This arm carries the left drive wheel of a 3.3 kg floor robot, with its motor and gears. 60,000 a year.

Datum: the swing axis at the motor's face; u rearward, v up, w outboard.
- Motor: 24.4 mm across, inboard of the face, with a 6.2 mm boss and M2 threads at v = ±8.5.
- Gears: 2 mm pins at u = 9.75, 21.75 and 37.35; axle at 54.95. The gears fill w = 2.5 to 11.3, with a largest tip radius of 13.4. A lid closes the arm at w = 12 and holds the outer ends of the pins and the axle. Three 2.2 mm thread-forming screws fix it, at u = 15.5, v = ±12.2 and at u = 72.15, v = 0.
- Axle bush: 12 mm outside, w = -8 to 0.
- Wheel: 65 mm across, on the axle at w = -17.7 to -1.2. A ring in its hub, 17.2 mm inside, turns round the bush's seat.
- Inboard swing bearing: bore 27.9, w = -21 to -19. The lid carries the outboard one.
- Spring: pulls rearward with 17 N at v = 26, w = 10.5.
- A roof from v = 16 to 18 stops the level arm. The spring runs above it; the spring's lug passes through a slot at u = -10.6 to 13, w = 8.5 to 12.5, whose rear end stops the drop. A wall stands in front at u = -15.9.

The arm drops 28 degrees. There it must lift a switch plunger by 1.5 mm; its tip is at u = -8.5, v = 13.5, w = -8.5. Wheel torque peaks at 0.4 N m.

One piece can be motor mount, gear case and swing arm, which keeps the gear centres true. I mould it in ABS, parted at the lid's face, so the gear room and pin seats come from one half of the mould.

The case is 12 mm deep, with 1.6 mm side walls and a 2 mm floor. Its end radii are 15.2 and 16 mm; the larger clears the output gear and meets the roof as the upper stop. The pin seats are 1.97 mm, a light press on 2 mm pins.

A sleeve surrounds the motor and ends in a 27.6 mm journal, so the swing bearing needs no extra part. The bush sits in a 16.4 mm boss.

The spring lug is 3 mm thick and widens to about 12.5 mm at its root. There 17 N at 11 mm gives 2.4 MPa.

The switch pad is moulded 28 degrees out of level. It comes level only at full drop, 15 mm above the axis, and presses the plunger squarely.

The model, in CadQuery:

```python
"""Left arm."""

import math
import cadquery as cq

WALL = 2.0
DRAFT = 0.6
SMALL = dict(d=2.2, length=6.5, head=4.2, high=1.8, pilot=1.7, clear=2.4, boss=4.6)
BUSH_TIGHT = 0.09
PIN_TIGHT = 0.03
STAGES = [(0.5, 12, 27), (0.5, 12, 36), (0.6, 12, 40), (0.8, 12, 32)]
SPINDLES = [sum(m * (a + b) / 2 for m, a, b in STAGES[:k]) for k in range(5)]
ARM_L, CASE_H, CASE_R, CASE_WALL = SPINDLES[-1], 12.0, (15.2, 16.0), 1.6
GEAR_Z = (2.7, 11.3)
GEAR_PIN = 2.0
PIN_FLOOR = 0.9
CASE_SCREWS, MOTOR_SCREW_V = [(15.5, 12.2), (15.5, -12.2), (ARM_L + 17.2, 0)], 8.5
AXLE_D = 8.0
BUSH = (8.0, 12.0, 8.0)
ARM_DROP = 28.0
SLEEVE_L = 18.7
SLEEVE_D = 27.6
LUG_V = 26.0
LUG_U = 3.0
LUG_T = 3.0
LUG_BRACE = 13.6
LIFT_PAD = (9.7, 15.25)


def lean(height, draft=DRAFT):
    return abs(height) * math.tan(math.radians(draft))


def polar(r, angle, at=(0, 0)):
    return at[0] + r * math.cos(math.radians(angle)), at[1] + r * math.sin(math.radians(angle))


def discs(d, points, z0, z1, draft=0):
    """Round prisms, d across at z0, drawn to z1 and narrowing by the draft."""
    return cq.Workplane("XY", origin=(0, 0, z0)).pushPoints(points).circle(d / 2).extrude(z1 - z0, taper=draft)


def turned(profile, at=(0, 0)):
    """A profile of (radius, height) points, revolved."""
    return cq.Workplane("XZ", origin=(*at, 0)).polyline(profile).close().revolve(360, (0, 0, 0), (0, 1, 0))


def case_outline(z, grow=0):
    """Two circles and the tangents between them."""
    ra, rb, b = CASE_R[0] + grow, CASE_R[1] + grow, (ARM_L, 0)
    turn = math.degrees(math.acos((ra - rb) / ARM_L))
    return (
        cq.Workplane("XY", origin=(0, 0, z))
        .moveTo(*polar(ra, -turn))
        .lineTo(*polar(rb, -turn, b))
        .threePointArc((ARM_L + rb, 0), polar(rb, turn, b))
        .lineTo(*polar(ra, turn))
        .threePointArc((-ra, 0), polar(ra, -turn))
        .close()
    )


axle, r = (ARM_L, 0), CASE_R[0] - lean(CASE_H) - 0.02
pins = [(u, 0) for u in SPINDLES[1:4]]

arm = (
    case_outline(CASE_H).extrude(-CASE_H, taper=DRAFT)
    .union(discs(SMALL["boss"] + 0.4, CASE_SCREWS[2:], CASE_H, 0, DRAFT))
)

# The room for the gears, with the pin seats, the lid's screw bosses and the motor's holes.
arm = (
    arm.cut(case_outline(CASE_H, -CASE_WALL).extrude(WALL - CASE_H, taper=DRAFT))
    .union(discs(SMALL["boss"] + 2 * lean(CASE_H - WALL), CASE_SCREWS[:2], WALL, CASE_H, DRAFT))
    .union(discs(4.4, pins, WALL, GEAR_Z[0] - 0.15))
    .cut(discs(GEAR_PIN - PIN_TIGHT, pins, PIN_FLOOR, GEAR_Z[0]))
    .cut(discs(SMALL["pilot"] + 0.06, CASE_SCREWS, CASE_H, 6.5, DRAFT))
    .cut(discs(SMALL["pilot"] - 0.1, CASE_SCREWS, 6.5, 3, DRAFT))
    .cut(discs(6.3, [(0, 0)], 0, WALL))
    .cut(discs(2.2, [(0, MOTOR_SCREW_V), (0, -MOTOR_SCREW_V)], 0, WALL))
)

sleeve = turned([
    (12.3, 0),
    (r, 0),
    (r - lean(SLEEVE_L), -SLEEVE_L),
    (SLEEVE_D / 2, -SLEEVE_L),
    (SLEEVE_D / 2 - lean(3, 1), -SLEEVE_L - 3),
    (12.3 + lean(SLEEVE_L + 3), -SLEEVE_L - 3),
])
arm = arm.union(sleeve)

reach, high = LIFT_PAD
inside = discs(2 * CASE_R[0] - 2, [(0, 0)], -12, CASE_H + 1)
flat = (
    cq.Workplane("XY", origin=(0, 0, CASE_H))
    .center(-reach / 2, high / 2)
    .rect(reach, high)
    .extrude(-11 - CASE_H, taper=DRAFT)
    .rotate((0, 0, 0), (0, 0, 1), ARM_DROP)
    .cut(inside)
)
arm = arm.union(flat)  # presses the lift switch over the last of the drop

# Deep hole: drafted as a lead-in from the mouth, and true to size over its last stretch.
bush_r, step = (BUSH[1] - BUSH_TIGHT) / 2, -2.6
seat = turned(
    [(0, -BUSH[2]), (bush_r + lean(step + BUSH[2], 0.8), -BUSH[2]), (bush_r, step), (bush_r, 0), (0, 0)],
    at=axle,
)
arm = (
    arm.union(discs(16.4, [axle], 0, -BUSH[2], DRAFT))
    .cut(seat)
    .cut(discs(AXLE_D + 0.8, [axle], 0, WALL, 2))
)

lug = (
    cq.Workplane("XY", origin=(0, 0, CASE_H - LUG_T))
    .polyline([(LUG_U, 6), (LUG_U, LUG_V + 3.5), (-LUG_U, LUG_V + 3.5), (-LUG_BRACE, 6)])
    .close()
    .extrude(LUG_T)
    .cut(inside)
)
arm = arm.union(lug).cut(discs(2.4, [(0, LUG_V)], CASE_H - LUG_T, CASE_H))

result = arm
```
